We need the body that tilts in a two-axis calibration table and carries the upright spin axis; all sizes are from the point where the axes cross. Two hollow shafts join it 133 mm to either side, each with a 50 mm pilot, a 120 mm flange cut flat 45 mm up, six M8 screws on a 100 mm circle and a 6 mm dowel; on the spin axis a 134 mm bearing sleeve hangs from a seat 47 mm up, a 170 x 20 mm stator is bonded from 27 mm down, a 196 mm encoder carrier seats 54 mm down, and 225 mm covers close it 45 mm up and 90 mm down. A 50 x 80 mm lock mounts 120 mm in front, cables run from a shaft's bore past the stator, peak torque is 75 N m, the table and payload weigh 26 kg, and 40 are made a year.

The body must be light to swing, yet hold two axes true and hide cables. Sand cast A356, heat treated to T6, gives that shape at 40 a year for the price of a pattern and cores.

In plan it is a lens, 266 mm long and 226 mm deep at the middle. The flat ends are 122 mm wide, just enough for the 120 mm flanges, and 26 mm thick there, so the M8 threads get 20.5 mm. One 50 mm bore runs right through, so both pilots are line bored together.

From below, the bores step down from 196 to 170.1, 164 and 134 mm, so encoder carrier and stator both go in from the open end. The 0.1 mm on the stator is for its bond.

A cored gallery, 36 mm high, circles the bearing boss and takes the cables' slack. A 38 x 20 mm groove leads them past the stator. A raised pad brings the lock's face to 120 mm.

The model, in build123d:

```python
"""Tilt housing."""

import functools
import math
from typing import NamedTuple
from build123d import *

ROOT_R = 3
CORE_R = 5
FIT = 0.02
BEARING_B = 20
SPACER_L = 20
PAIR_L = 2 * BEARING_B + SPACER_L
SLEEVE_D = 134
SLEEVE_PCD = 146
SEAT_Z = 56
STATOR_D = 170
STATOR_RIM = 3
STATOR_Z = 80
WINDING_H = 9
BOND = 0.1
GROOVE_W, GROOVE_L = 20, 38  # the cables and their plugs pass outside a stator
REGISTER_D = 196  # takes the encoder carrier
SPIN_CARRIER_Z = 107
CARRIER_PCD = 182
HOUSING_X, HOUSING_END, HOUSING_MID = 133, 61, 113
HOUSING_TOP, HOUSING_LOW, SKIRT_D, SKIRT_LOW = 45, -72, 225, -90
PAD_W, PAD_Y, PAD_LOW = 56, 120, -46
GALLERY_WALL, GALLERY_X, GALLERY_LOW = 12, 107, -3  # cored ring
HOUSING_GROOVE_R, DUCT_R, DUCT_D, WINDING_ROOM = 87, 92.5, 10, 3
FLANGE_PCD = 100
SPIGOT_D = 50
DOWEL_D = 6
DOWEL_L = 16
UPPER_PCD = 217
UPPER_REGISTER, UPPER_REGISTER_H = 200, 2
SQUARING_T = 2  # the shim under the spin axis's sleeve
SPIN_SEAT = HOUSING_TOP + UPPER_REGISTER_H
SPIN_STATION_Z = SPIN_SEAT + SQUARING_T + PAIR_L - SEAT_Z
LOWER_PCD = 215
GUIDE_SCREW_X, GUIDE_SCREW_Z = 19.5, (35, 26)
PIN_TAIL = -21
GUIDE_DOWEL_Z = 32
DETENT_Z = 15
PLUNGER_HOLE = 9
PLUNGER_ROOM = 8
SWITCH_Z = PIN_TAIL + 1
SWITCH_HOLE = 12
SPIN_LOCK_Z = 1
SHORT_DOWEL_L = 12
PITCH = {2.5: 0.45, 3: 0.5, 4: 0.7, 5: 0.8, 6: 1, 8: 1.25, 10: 1.5}
UP = (Align.CENTER, Align.CENTER, Align.MIN)
DOWN = (Align.CENTER, Align.CENTER, Align.MAX)


class Holes(NamedTuple):
    """Like holes in one face. depth is that of the full diameter or thread; cbore is (diameter, depth), csink a diameter, fine a pitch."""

    face: Plane
    points: list
    kind: str
    d: float
    depth: float
    through: bool = False
    cbore: tuple = None
    csink: float = 0
    fine: float = 0

    @property
    def pitch(self):
        return self.fine or PITCH.get(self.d, 0)

    @property
    def core(self):
        """The drill's diameter."""
        return self.d if self.kind == "drill" else round((self.d - (self.pitch if self.kind == "tap" else 0.2)) * 20) / 20

    @property
    def drilled(self):
        """How deep the drill goes in a blind hole."""
        return self.depth + (2 * self.pitch if self.kind == "tap" else 1 if self.kind == "ream" else 0)

    def reversed(self):
        """The same through holes, seen from their far face."""
        far = Plane(self.face.offset(-self.depth).origin, x_dir=self.face.x_dir, z_dir=-self.face.z_dir)
        return self._replace(face=far, points=[(x, -y) for x, y in self.points])

    def seats(self, place=Location(), lift=0):
        """Where the heads of the screws bear."""
        return [place * self.face.location * Pos(x, y, lift - (self.cbore[1] if self.cbore else 0)) for x, y in self.points]


def tapped(face, points, size, depth, through=False, fine=0):
    return Holes(face, points, "tap", size, depth, through, fine=fine)


def drill(*patterns):
    """Cuts the holes in the part that is being built."""
    for holes in patterns:
        with Locations(*[holes.face.location * Pos(x, y) for x, y in holes.points]):
            Cylinder(holes.d / 2, holes.depth, align=DOWN, mode=Mode.SUBTRACT)
            if holes.kind != "drill" and not holes.through:
                Cylinder(holes.core / 2, holes.drilled, align=DOWN, mode=Mode.SUBTRACT)
            if holes.cbore:
                Cylinder(holes.cbore[0] / 2, holes.cbore[1], align=DOWN, mode=Mode.SUBTRACT)
            if holes.csink:
                Cone(holes.d / 2, holes.csink / 2, (holes.csink - holes.d) / 2, align=DOWN, mode=Mode.SUBTRACT)


def upper(z):
    return Plane.XY.offset(z)


def lower(z):
    return Plane((0, 0, z), x_dir=(1, 0, 0), z_dir=(0, 0, -1))


def polar(r, angle):
    return (r * math.cos(math.radians(angle)), r * math.sin(math.radians(angle)))


def circle_of(pcd, count, start=0):
    return [polar(pcd / 2, start + k * 360 / count) for k in range(count)]


def bowed(half_x, end_y, mid_y, inset=0):
    """A plan with straight ends and bowed front and back."""
    with BuildSketch() as plan:
        with BuildLine():
            front = ThreePointArc((-half_x, -end_y), (0, -mid_y), (half_x, -end_y))
            back = ThreePointArc((half_x, end_y), (0, mid_y), (-half_x, end_y))
            Line(front @ 1, back @ 0)
            Line(back @ 1, front @ 0)
        make_face()
        if inset:
            offset(amount=-inset, kind=Kind.INTERSECTION)
    return plan.sketch


LEFT, RIGHT = Rot(0, -90, 0), Rot(0, 0, 180) * Rot(0, -90, 0)  # z outward, x up
SLEEVE_BOLTS = circle_of(SLEEVE_PCD, 6, 30)
CARRIER_BOLTS = circle_of(CARRIER_PCD, 4, 45)
FLANGE_BOLTS = circle_of(FLANGE_PCD, 8, 22.5)[1:7]  # none at the top, where the shaft's flange is cut flat
FLANGE_DOWEL = [(-FLANGE_PCD / 2, 0)]
UPPER_BOLTS = circle_of(UPPER_PCD, 6, 30)
LOWER_BOLTS = circle_of(LOWER_PCD, 8, 22.5)
GUIDE_BOLTS = [(x, way * z) for way in (1, -1) for z in GUIDE_SCREW_Z[::way] for x in (-GUIDE_SCREW_X, GUIDE_SCREW_X)]  # from the top down


def moved(points, x=0, y=0, turn=0):
    return [(x + p.X, y + p.Y) for p in (Vector(*q).rotate(Axis.Z, turn) for q in points)]


def spin_z(z):
    """The height, from the point where the axes cross, of a place z below the top of the spin bearings."""
    return SPIN_STATION_Z - z


HOUSING_BORES = [  # from below: diameter, floor
    (REGISTER_D, spin_z(SPIN_CARRIER_Z)), (STATOR_D + BOND, spin_z(STATOR_Z)), (STATOR_D - 2 * STATOR_RIM, spin_z(STATOR_Z - WINDING_H - WINDING_ROOM)), (SLEEVE_D, SPIN_SEAT)]
HOUSING_FLATS = [Plane(side * Pos(0, 0, HOUSING_X)) for side in (LEFT, RIGHT)]
HOUSING_PAD = Plane.XZ.offset(PAD_Y)
FLAT_HOLES = [[tapped(face, FLANGE_BOLTS, 8, 20.5), Holes(face, FLANGE_DOWEL, "ream", DOWEL_D, DOWEL_L / 2)] for face in HOUSING_FLATS]
PAD_HOLES = [
    tapped(HOUSING_PAD, moved(GUIDE_BOLTS, y=SPIN_LOCK_Z), 4, 8),
    Holes(HOUSING_PAD, [(0, SPIN_LOCK_Z + GUIDE_DOWEL_Z)], "ream", DOWEL_D + FIT, SHORT_DOWEL_L / 2 + 0.5),
    Holes(HOUSING_PAD, [(0, SPIN_LOCK_Z + DETENT_Z)], "drill", PLUNGER_HOLE, PLUNGER_ROOM),
    Holes(HOUSING_PAD, [(0, SPIN_LOCK_Z + SWITCH_Z)], "drill", SWITCH_HOLE, PAD_Y - DUCT_R + DUCT_D / 2),
]
HOUSING_TOP_HOLES = [tapped(upper(HOUSING_TOP), UPPER_BOLTS, 3, 6.5), tapped(upper(SPIN_SEAT), SLEEVE_BOLTS, 6, 15.5)]
HOUSING_LOW_HOLES = [
    tapped(lower(SKIRT_LOW), LOWER_BOLTS, 4, 10),
    tapped(lower(spin_z(SPIN_CARRIER_Z)), CARRIER_BOLTS, 4, 10),
    Holes(lower(spin_z(SPIN_CARRIER_Z)), [(0, DUCT_R)], "drill", DUCT_D, SPIN_LOCK_Z + SWITCH_Z - spin_z(SPIN_CARRIER_Z)),  # for the lock sensor's lead and plug
]


def cable_groove(r, start, end, mode=Mode.SUBTRACT):
    """The way past a stator, in the part that is being built."""
    with BuildSketch(upper(start)) as groove:
        with Locations((-r, 0)):
            SlotOverall(GROOVE_L, GROOVE_W, rotation=90)
    extrude(groove.sketch, amount=end - start, mode=mode)


@functools.cache
def gallery():
    """The cored ring round the bearing boss, which takes the slack of the cables."""
    plan = bowed(HOUSING_X, HOUSING_END, HOUSING_MID, GALLERY_WALL)
    with BuildPart() as room:
        with BuildSketch(upper(GALLERY_LOW)) as section:
            add(plan)
            Rectangle(2 * GALLERY_X, 2 * HOUSING_MID, mode=Mode.INTERSECT)
            fillet(section.vertices(), 2 * CORE_R)
            Circle(SLEEVE_D / 2 + GALLERY_WALL, mode=Mode.SUBTRACT)
        extrude(amount=HOUSING_TOP - GALLERY_WALL - GALLERY_LOW)
        fillet(room.edges().group_by(Axis.Z)[0] + room.edges().group_by(Axis.Z)[-1], CORE_R - 1)
    return room.part


def with_pad(plan, width, front):
    with BuildSketch() as padded:
        add(plan)
        Rectangle(width, front, align=(Align.CENTER, Align.MAX))
        fillet([v for v in padded.vertices() if abs(abs(v.X) - width / 2) < 0.01 and v.Y > 1 - front], ROOT_R)
    return padded.sketch


plan = bowed(HOUSING_X, HOUSING_END, HOUSING_MID)
with BuildPart() as housing:
    with BuildSketch(upper(HOUSING_LOW)):
        add(plan)
    extrude(amount=HOUSING_TOP - HOUSING_LOW)
    with Locations((0, 0, SKIRT_LOW)):
        Cylinder(SKIRT_D / 2, HOUSING_LOW - SKIRT_LOW, align=UP)
    with BuildSketch(upper(PAD_LOW)):  # pad of the spin lock
        add(with_pad(plan, PAD_W, PAD_Y))
    extrude(amount=HOUSING_TOP - PAD_LOW)
    with Locations((0, 0, HOUSING_TOP)):
        Cylinder(UPPER_REGISTER / 2, UPPER_REGISTER_H, align=UP)
    add(gallery(), mode=Mode.SUBTRACT)
    for diameter, floor in HOUSING_BORES:
        with Locations((0, 0, SKIRT_LOW)):
            Cylinder(diameter / 2, floor - SKIRT_LOW, align=UP, mode=Mode.SUBTRACT)
    with Locations((0, 0, SPIN_SEAT)):
        Cone(SLEEVE_D / 2, SLEEVE_D / 2 + 0.5, 0.5, align=DOWN, mode=Mode.SUBTRACT)
    with Locations(LEFT):
        Cylinder(SPIGOT_D / 2, 2 * HOUSING_X, mode=Mode.SUBTRACT)  # one bore for both trunnions
    cable_groove(HOUSING_GROOVE_R, HOUSING_BORES[0][1], HOUSING_BORES[2][1])
    drill(*FLAT_HOLES[0], *FLAT_HOLES[1], *PAD_HOLES, *HOUSING_TOP_HOLES, *HOUSING_LOW_HOLES)

result = housing.part
```
